- One wall of a box that guides a heavy upright ram; the other walls are located from it. Datum: y rearward from the ram's centre line, z up from the base plate.
- Three guide blocks inside: centres y = 0, z = 44.5, 137.5, 230.5; M5 threads on 32 x 32 mm.
- Front plate meets it at y = -75. Rear plate, 15 mm thick, meets its inner face at y = 112.5. Both: M8 at z = 32.5, 102.5, 172.5, 242.5; 8 mm pins at z = 67.5 and 207.5, the rear ones fixed in the rear plate. The front plate's screws and pins stand 7 mm from this wall's inner face.
- Base plate: M8 at y = 0, 90, 180, 270, 360; pins at y = -63 and 383; all 7.5 mm from the inner face. A saddle supports it from y = 185 rearward.
- Buffers land on top at z = 275, y = ±39.
- Grease points: y = 75, z = 71, 164, 257, M6 right through, for a nipple outside and a pipe elbow inside; room for a 15 mm coupler.
- It carries half of 80 kg, hung at y = 0.
- 150 a year.

The load hangs 185 mm ahead of the saddle, so this wall works as a rib on edge. At 15 x 275 mm its bending stress is 392 x 185 / 189,000, or about 0.4 MPa. Stiffness is what it provides.

It is milled from 15 mm 6061-T6 and anodised. The foot is 470 mm long to reach all the base screws. The top is 280 mm long and slopes down to a 40 mm toe, because little load remains at the rear.

As the datum wall it holds the pins for base and front plate, pressed 12 mm into its edges. Its inner face has a close hole and a slot for the rear plate's pins. The edge threads are M8, 22 mm deep.

The block screws are sunk from outside, so blocks can be released without opening the box. The grease ports sit in 18 mm recesses, 4 mm deep, which admit the coupler.

CAD program (build123d, mm):

```python
"""Left side plate. The datum of the box: base, front and rear plate are pinned to it, and the rear plate spaces the right one from it.

It lies on its inner face, with z outward. In the finished part x is 295 - y of the brief, and y is the brief's z; before the mirroring, x is the brief's y - 295.
"""

from build123d import *

CORE = {5: 4.2, 6: 5, 8: 6.8, 10: 8.5}  # tap drills
CLEAR = {5: 5.5, 6: 6.6, 8: 9}  # clearance holes
SINK = {5: 10, 6: 11, 8: 14}  # counterbores for ISO 4762 heads
SINK_DEEP = 9  # usual depth of a counterbore
TAP_DEEP = 22  # M8 threads in edges and blocks
TAP_RUNOUT = 3  # the tap drill goes this much deeper
DOWEL_D, DOWEL_L, DOWEL_OUT = 8, 20, 8  # ISO 2338 pins, and how far they stand out
DOWEL_TIGHT, DOWEL_SLIP = 7.98, 8.02  # a pin is pressed to the floor of a blind hole, and slips into the other piece
DOWEL_SLOT = 11  # the second pin of a pair enters a slot, so that their distance may stray
DOWEL_PILOT, REAM_RUNOUT = 7.8, 0.5  # drilled so before reaming, and this much deeper
EDGE, CORNER_R = 0.5, 1  # broken edges and lead-ins; the corners of plates
PLATE = 15
BLOCK_H = {"X": 30, "Z": 28}
BLOCK_L = {"X": 77.5, "Z": 69}
BLOCK_HOLES = {"X": (36, 32), "Z": (32, 32)}
ELBOW_KNEE = 7
Z_PORT_Y, Z_PORT_DROP = {"front": -33, "side": 75}, 15  # through the side plates: from the ram's middle, and below the block's elbow
Z_PORT_SINK, Z_PORT_SINK_DEEP = 18, 4  # room for a grease gun's 15 mm coupler
PINION_L = {"X": 91, "Z": 51}
PINION_LIFT = 2
RAM_Y = -295
BOX_H = 275
BOX_SCREWS = [BOX_H / 2 + 70 * (k - 1.5) for k in range(4)]
BOX_SCREW_X = 82
BOX_DOWELS = [BOX_H / 2 + y for y in (-70, 70)]  # the front plate is pinned to the left plate, and the rear plate to both side plates
Z_BLOCKS = [BOX_H / 2 + 93 * k for k in (-1, 0, 1)]  # on the front rail; the same on the side rails
SHIM_T = 0.5
SIDE_TOP_END = -90  # rear end of the side plates' top edges
SIDE_FOOT_END, SIDE_TOE_H = 100, 40  # from there they slope down to the base
SIDE_SCREWS, SIDE_DOWELS = [-295 + 90 * k for k in range(5)], (-358, 88)
RAM_W = 100
RAM_SEAT_DEEP = 3.5
Z_RACK_SEAT = 75
SHAFT_SHOULDER = 7
DOWEL_IN, DOWEL_SEAT = DOWEL_L - DOWEL_OUT, DOWEL_OUT + 2
SEAT_R = RAM_W / 2 - RAM_SEAT_DEEP  # the rails' seats from the ram's middle
BOX_INNER = SEAT_R + BLOCK_H["Z"] + SHIM_T
SIDE_FRONT = RAM_Y - BOX_INNER
DRIVE_REACH = {a: SHAFT_SHOULDER + PINION_L[a] + PINION_LIFT for a in "XZ"}  # from a reducer's flange to the rack's seat
PUSH_Y = RAM_Y + Z_RACK_SEAT + DRIVE_REACH["Z"] - PLATE / 2
REAR_PLATE_Y = PUSH_Y - PLATE


def fours(centres, along, across=None):
    """Four holes on a rectangle or a square round each centre."""
    return [(x + a * along / 2, y + b * (across or along) / 2) for x, y in centres for a in (-1, 1) for b in (-1, 1)]


SIDE_OUTLINE = [(SIDE_FRONT, 0), (SIDE_FOOT_END, 0), (SIDE_FOOT_END, SIDE_TOE_H), (SIDE_TOP_END, BOX_H), (SIDE_FRONT, BOX_H)]
SIDE_BLOCK_HOLES = fours([(RAM_Y, y) for y in Z_BLOCKS], *BLOCK_HOLES["Z"])
SIDE_REAR_HOLES = [(REAR_PLATE_Y, y) for y in BOX_SCREWS]
SIDE_REAR_DOWELS = [(REAR_PLATE_Y, y) for y in BOX_DOWELS]
SIDE_PORTS = {rail: [(RAM_Y + y, z + BLOCK_L["Z"] / 2 + ELBOW_KNEE - Z_PORT_DROP) for z in Z_BLOCKS] for rail, y in Z_PORT_Y.items()}


def facing(at, normal):
    return Location(Plane(origin=at, z_dir=normal))


def on_top(points, z):
    return [Pos(x, y, z) for x, y in points]


def on_underside(points, z=0):
    return [Pos(x, y, z) * Rot(180, 0, 0) for x, y in points]


def break_edges(builder):
    """Rounds the outline's corners, and chamfers all edges of the lowest and the highest face."""
    rim = builder.faces().filter_by(Plane.XY).sort_by(Axis.Z)[0].outer_wire()
    fillet([edge for edge in builder.edges().filter_by(Axis.Z) if rim.distance_to(edge) < EDGE], CORNER_R)
    faces = builder.faces().filter_by(Plane.XY).sort_by(Axis.Z)
    chamfer(faces[0].edges() + faces[-1].edges(), EDGE)


def counterbore(places, size, deep=SINK_DEEP):
    with Locations(*places):
        CounterBoreHole(CLEAR[size] / 2, SINK[size] / 2, deep)


def tap(places, size, deep=None, drilled=None):
    """Tapped holes; through, if no depth is given."""
    with Locations(*places):
        Hole(size / 2, deep)
        if deep:
            Hole(CORE[size] / 2, drilled or deep + TAP_RUNOUT)


def ream(places, d, deep):
    """Blind dowel holes with a lead-in."""
    with Locations(*places):
        CounterSinkHole(d / 2, DOWEL_D / 2 + EDGE, deep, 90)
        Hole(DOWEL_PILOT / 2, deep + REAM_RUNOUT)


def dowel_seats(hole, slot):
    """A hole and a slot for two pins that stand in a row along the slot's y."""
    ream([hole], DOWEL_SLIP, DOWEL_SEAT)
    with BuildSketch(Plane(slot)) as oblong:
        SlotOverall(DOWEL_SLOT, DOWEL_SLIP, rotation=90)
    extrude(oblong.sketch, amount=-DOWEL_SEAT, mode=Mode.SUBTRACT)


def grease_ports(points):
    """Through a side plate: a sunk nipple goes in from outside, and an elbow from inside."""
    with Locations(*on_top(points, PLATE)):
        CounterBoreHole(6 / 2, Z_PORT_SINK / 2, Z_PORT_SINK_DEEP)


def side_plate():
    """What both side plates have, in the hand of the right one; the outer face is up."""
    with BuildPart() as plate:
        with BuildSketch():
            Polygon(*SIDE_OUTLINE, align=None)
        extrude(amount=PLATE)
        break_edges(plate)
        counterbore(on_top(SIDE_BLOCK_HOLES, PLATE), 5)
        counterbore(on_top(SIDE_REAR_HOLES, PLATE), 8)
        dowel_seats(*on_underside(SIDE_REAR_DOWELS))
        grease_ports(SIDE_PORTS["side"])
        tap([facing((SIDE_FRONT, y, BOX_SCREW_X - BOX_INNER), (-1, 0, 0)) for y in BOX_SCREWS], 8, TAP_DEEP)
        tap([facing((x, 0, PLATE / 2), (0, -1, 0)) for x in SIDE_SCREWS], 8, TAP_DEEP)
    return plate.part


with BuildPart() as plate:
    add(side_plate())
    ream([facing((x, 0, PLATE / 2), (0, -1, 0)) for x in SIDE_DOWELS], DOWEL_TIGHT, DOWEL_IN)
    ream([facing((SIDE_FRONT, y, BOX_SCREW_X - BOX_INNER), (-1, 0, 0)) for y in BOX_DOWELS], DOWEL_TIGHT, DOWEL_IN)
    mirror(about=Plane.YZ, mode=Mode.REPLACE)

result = plate.part
```
